Please design the equipment deck of a small survey aircraft. We build 120 a year.

It spans two 3 mm bulkheads whose facing sides are at y 131 and y 335, x being measured from the middle. Each has two slots 16.2 × 2.2 mm at x ±36. On top stand, all on M3 studs: camera dampers at (±47, 275) and (±47, 315); an autopilot on a 30.5 mm square about (−30, 222); a power board at (10, 156), (10, 232), (40, 156) and (56, 232); two pillars at (0, 196) and (0, 231). The camera's 56 mm lens hangs through at (0, 295) and moves a little on its dampers.

A landing jolts the 0.4 kg camera with 30 g, or 120 N. Once the pod is closed, nobody can reach the underside, yet dampers wear out and get changed.

The slots leave room for 2 mm, and the landing decides what those 2 mm are made of. With 120 N on the camera's dampers, the strip beside the lens hole sees about 81 MPa at the rear pair. Plywood would be at its limit; glass-filled phenolic laminate has ample room. The router cuts and drills it in one set-up from flat sheet.

The lens hole is 64 mm, 4 mm clear all round, so the camera can swing. Since the underside is out of reach, all fourteen fixing holes are 4.2 mm, for broaching nuts that bite into the laminate and stay put when a damper is unscrewed.

Four 16 mm tongues enter the bulkheads. A round cutter can't leave a sharp inner corner, so a notch of 2 mm radius beside each tongue lets the shoulders sit flat. There is a 34 × 60 mm opening under the power board.

CAD program (FreeCAD, mm):

```python
"""Tray."""

import FreeCAD as App
import Part
from FreeCAD import Vector

PLY = 3
REAR_BULKHEAD_Y = 128
FRONT_BULKHEAD_Y = 335
TRAY_THICK = 2
TAB = 16
TRAY_TAB_X = 36
CAMERA_Y = 295
LENS = (56, 23)
CAMERA_DAMPERS = (94, 40)
BOARD_AT = (33, 194)
BOARD_HOLES = ((23, 38), (7, -38), (-23, 38), (-23, -38))
PILOT_AT, PILOT_HOLES = (-30, 222), 30.5  # the 30.5 square of flight controllers
TUB_POSTS = ((0, 196), (0, 231))
HANDS = (1, -1)  # right, left


def corners(centre, pitch):
    """Four points of a rectangle about a centre."""
    return [(centre[0] + i * pitch[0] / 2, centre[1] + j * pitch[1] / 2) for i in HANDS for j in HANDS]


CAMERA_POSTS = corners((0, CAMERA_Y), CAMERA_DAMPERS)
PILOT_POSTS = corners(PILOT_AT, (PILOT_HOLES, PILOT_HOLES))
BOARD_POSTS = [(BOARD_AT[0] + x, BOARD_AT[1] + y) for x, y in BOARD_HOLES]
TRAY_HOLES = [*CAMERA_POSTS, *PILOT_POSTS, *BOARD_POSTS, *TUB_POSTS]
TRAY_RELIEF = 2  # radius of the notch that the cutter takes beside each tab
TRAY_HOLE = 4.2

rear, front = REAR_BULKHEAD_Y + PLY, FRONT_BULKHEAD_Y
tab_in, tab_out = TRAY_TAB_X - TAB / 2, TRAY_TAB_X + TAB / 2
notch_in, notch_out = tab_in - 2 * TRAY_RELIEF, tab_out + 2 * TRAY_RELIEF


def lines(points):
    """Straight edges from point to point."""
    return [Part.LineSegment(Vector(*a, 0), Vector(*b, 0)).toShape() for a, b in zip(points, points[1:])]


def tab_edges(hand, y, way):
    """A tab between its two notches, from the middle of the tray outwards."""
    notches = [
        Part.Arc(
            Vector(hand * (x - TRAY_RELIEF), y, 0),
            Vector(hand * x, y - way * TRAY_RELIEF, 0),
            Vector(hand * (x + TRAY_RELIEF), y, 0),
        ).toShape()
        for x in (tab_in - TRAY_RELIEF, tab_out + TRAY_RELIEF)
    ]
    tip = y + way * PLY
    tab = [(tab_in, y), (tab_in, tip), (tab_out, tip), (tab_out, y)]
    return [notches[0], *lines([(hand * px, py) for px, py in tab]), notches[1]]


def half(hand):
    """One side of the outline, from rear to front."""
    side = [(notch_out, rear), (52, rear), (62, rear + 20), (62, front - 80), (56, front), (notch_out, front)]
    return [
        *tab_edges(hand, rear, -1),
        *lines([(hand * x, y) for x, y in side]),
        *reversed(tab_edges(hand, front, 1)),
    ]


outline = Part.Wire([
    *half(1),
    *lines([(notch_in, front), (-notch_in, front)]),
    *reversed(half(-1)),
    *lines([(-notch_in, rear), (notch_in, rear)]),
])
tray = Part.Face(outline).extrude(Vector(0, 0, TRAY_THICK))

lens = Part.makeCylinder(LENS[0] / 2 + 4, TRAY_THICK, Vector(0, CAMERA_Y, 0))
board = Part.makeBox(34, 60, TRAY_THICK, Vector(BOARD_AT[0] - 34 / 2, BOARD_AT[1] - 60 / 2, 0))
board = board.makeFillet(6, [e for e in board.Edges if e.BoundBox.ZLength > TRAY_THICK / 2])
holes = [Part.makeCylinder(TRAY_HOLE / 2, TRAY_THICK, Vector(x, y, 0)) for x, y in TRAY_HOLES]

result = tray.cut([lens, board, *holes])
Part.show(result)
```
